- Lower teeth on the right side of a toy dinosaur's moving jaw. It also ties the jaw's two sides together.
- Datum: the jaw's hinge. Positions are (forward, up) in the jaw, and levels are distances from the robot's middle plane.
- Jaw plate, outside this part: inner face at level 14.2, 3.5 mm thick, with 4 mm holes at (47.3, 10.5) and (36.5, −0.8). Its upper edge runs from (27, 10.5) to (40.5, 14), then round the front hole at a radius of 3.8 mm.
- Opposite tooth plate: two pins at (47.3, 10.5) and (33.6, 9.4). Their collars end at level 0.5, and hexagon ends of 4.2 mm over corners run 3.45 mm further out.
- Upper lip with the mouth shut: its edge is no lower than the line from (42.6, 23.05) to (29.7, 20.27).
- Jaw cylinder with the mouth shut: up to 12.6 mm across, in the middle plane, its axis from (11.4, −16.4) to (27.2, 23.3).
- The mouth can pinch with up to 2 N.
- Must come apart by hand. Yearly need: 100,000.

Teeth, side joint and cross tie all meet here, and one ABS moulding does the three jobs.

A 3.5 mm plate lies against the jaw plate. Two hexagon pegs, 3.3 mm long and 4.2 mm over corners, press into its holes, and being two they stop it turning. Toward the middle, two round bosses of 6.9 mm reach 10.2 mm inward to the pins from the other side. Their 4 mm sockets run on through the whole boss and into the plate, which keeps the bosses' walls thin enough to cool evenly.

The row has three blunt teeth, 4.2 mm high and 6.2 mm wide, sloped to follow the lip with 0.9 mm to spare at the closest. Each is 5.4 mm long at its root, far more than 2 N needs, and the flat tips are kind to fingers. But solid teeth, about 5 mm thick beside a 3.5 mm plate, cool last and sink. So each has a pocket from the back, 4.7 mm deep, that leaves walls of 1.5 mm. At the tip it leaves 2.2 mm, since 1.5 mm there thins the mould's core to an edge of 0.3 mm. Two small round pegs stand on the row, one on its outer face and one at its rear end.

The injection mould parts at the plate's back. Its core rises to the middle of the rear peg.

The part in CadQuery (millimetres):

```python
"""Tooth plate right."""

import math
import cadquery as cq

BAR = 3.5  # thickness of every bar
R = 3.5  # half a bar's width
HOLE = 4
COLLAR = 1  # gap that a pin's collar keeps between two bars
LAYER = BAR + COLLAR
CRUSH = 0.2  # a pressed peg is a prism whose corners are this much larger than its round hole; only they give way, so it presses into ABS and acetal, never into SAN
LEAD_IN, GRIP, TIP = 0.3, 2.9, 0.5  # a hole's chamfer, a seat's length without draft, a peg's tapered tip
DRAFT = 1
WALL = 1.5  # what a tooth's pocket leaves


def place(origin, angle, point):
    """Where a point of a piece lies when the piece stands at origin, turned by angle."""
    c, s = math.cos(math.radians(angle)), math.sin(math.radians(angle))
    return origin[0] + point[0] * c - point[1] * s, origin[1] + point[0] * s + point[1] * c


def bearing(a, b):
    return math.degrees(math.atan2(b[1] - a[1], b[0] - a[0]))


PAD_W = 9.7
INNER_W = PAD_W  # level of the bars one layer inside the jaw plate
OUTER_W = INNER_W + LAYER  # level of the jaw plate's inner face
JAW_TIP = (-47.3, 10.5)
JAW_CHIN = (-36.5, -0.8)
JAW_HEEL = (-31.6, 11.3)
JAW_TIE = (-33.6, 9.4)  # clears the jaw cylinder when the mouth is shut
TEETH_W = OUTER_W - BAR


def outline(wheels):
    """A belt laid anticlockwise round wheels (x, y, r)."""
    runs = []
    for a, b in zip(wheels, wheels[1:] + wheels[:1]):
        way = bearing(a, b) + math.degrees(math.asin((a[2] - b[2]) / math.dist(a[:2], b[:2])))
        runs.append((way, place(a, way, (0, -a[2])), place(b, way, (0, -b[2]))))
    belt = cq.Workplane("XY").moveTo(*runs[-1][2])
    for wheel, before, after in zip(wheels, runs[-1:] + runs, runs):
        if wheel[2]:
            turn = (after[0] - before[0]) % 360
            belt = belt.threePointArc(place(wheel, before[0] + turn / 2, (0, -wheel[2])), after[1])
        belt = belt.lineTo(*after[2])
    return belt.close()


def pad(corners, height, plane):
    """Extrudes a polygon that stands on a plane; it narrows on the way."""
    body = cq.Workplane("XY").polyline(corners).close().extrude(height, taper=DRAFT)
    return cq.Workplane(obj=body.val().fix().moved(plane.location))


def boss(point, d, height):
    """A round feature of diameter d at z = 0 that narrows downward."""
    tip = d / 2 - height * math.tan(math.radians(DRAFT))
    cone = cq.Solid.makeCone(d / 2, tip, height)
    return cq.Workplane(obj=cone.moved(cq.Location((*point, 0), (180, 0, 0))))


def socket(point, mouth, end):
    """A pin's hole in a boss: a chamfer, a seat, and draft from there on."""
    r, seat, depth = HOLE / 2, LEAD_IN + GRIP, end - mouth
    floor = [(r, seat), (r - (depth - seat) / 20, depth)]
    return turned([(0, 0), (r + LEAD_IN, 0), (r, LEAD_IN), *floor, (0, depth)]).translate((*point, mouth))


def peg(point, root, length):
    """A peg that presses into a round hole."""
    shank = cq.Workplane("XY").polygon(6, HOLE + CRUSH).extrude(length - TIP)
    tip = cq.Workplane("XY").workplane(offset=length - TIP).polygon(6, HOLE + CRUSH).extrude(TIP, taper=25)
    return shank.union(tip).translate((*point, root))


def turned(profile):
    """Revolves a half section (r, z) about Z."""
    return cq.Workplane("XZ").polyline(profile).close().revolve(360, (0, 0, 0), (0, 1, 0))


def side_peg(plane, length, d):
    body = turned([(0, 0), (d / 2, 0), (d / 2, length - LEAD_IN), (d / 2 - LEAD_IN, length), (0, length)])
    return cq.Workplane(obj=body.val().moved(plane.location))


ROW_PEG_LEVEL = 4


def make_tooth_plate_left():
    """Origin at the jaw's hinge, x toward the tail; the mirroring below turns x forward. z = 0 is the plate's back, at level 10.7, and z points outward. Its two ties meet those of the other side."""
    row = cq.Plane((-48.5, 19.2, 0), (*place((0, 0), -13, (1, 0)), 0), (0, 0, 1))
    wide, roots = 6.2, (16.6, 10, 3.4)
    teeth = [q for x in roots for q in ((x + 5.4, 0), (x + 3.9, 4.2), (x + 1.5, 4.2), (x, 0))]

    plate = outline([(*JAW_TIP, R), (*JAW_CHIN, R), (*JAW_HEEL, R), (-46.5, 17.4, 0)]).extrude(BAR, taper=DRAFT)
    plate = plate.union(pad([(0, -2.6), (22.6, -2.6), *teeth, (0, 0)], wide, row))
    for x in roots:  # a pocket in each tooth's back, its sides parallel to the flanks
        pocket = [(x + 1.2, -1.1), (x + 4.2, -1.1), (x + 3.1, 2), (x + 2.3, 2)]
        plate = plate.cut(pad(pocket, wide - WALL, row))

    upright = cq.Plane(row.toWorldCoords((19.6, 0.2, wide)), (1, 0, 0), (0, 0, 1))
    endways = cq.Plane(row.toWorldCoords((21, -0.2, ROW_PEG_LEVEL)), row.yDir, row.xDir)
    plate = plate.union(side_peg(upright, 3, 3.4)).union(side_peg(endways, 5.4, 3.4))

    mouth = COLLAR / 2 - TEETH_W
    for point in (JAW_TIP, JAW_TIE):
        plate = plate.union(boss(point, 6.9, -mouth))
    for point in (JAW_TIP, JAW_CHIN):
        plate = plate.union(peg(point, BAR, BAR - 0.2))
    for point in (JAW_TIP, JAW_TIE):
        plate = plate.cut(socket(point, mouth, 1.5))
    return plate


piece = make_tooth_plate_left()

result = cq.Workplane(obj=piece.mirror("YZ").val().fix())
```
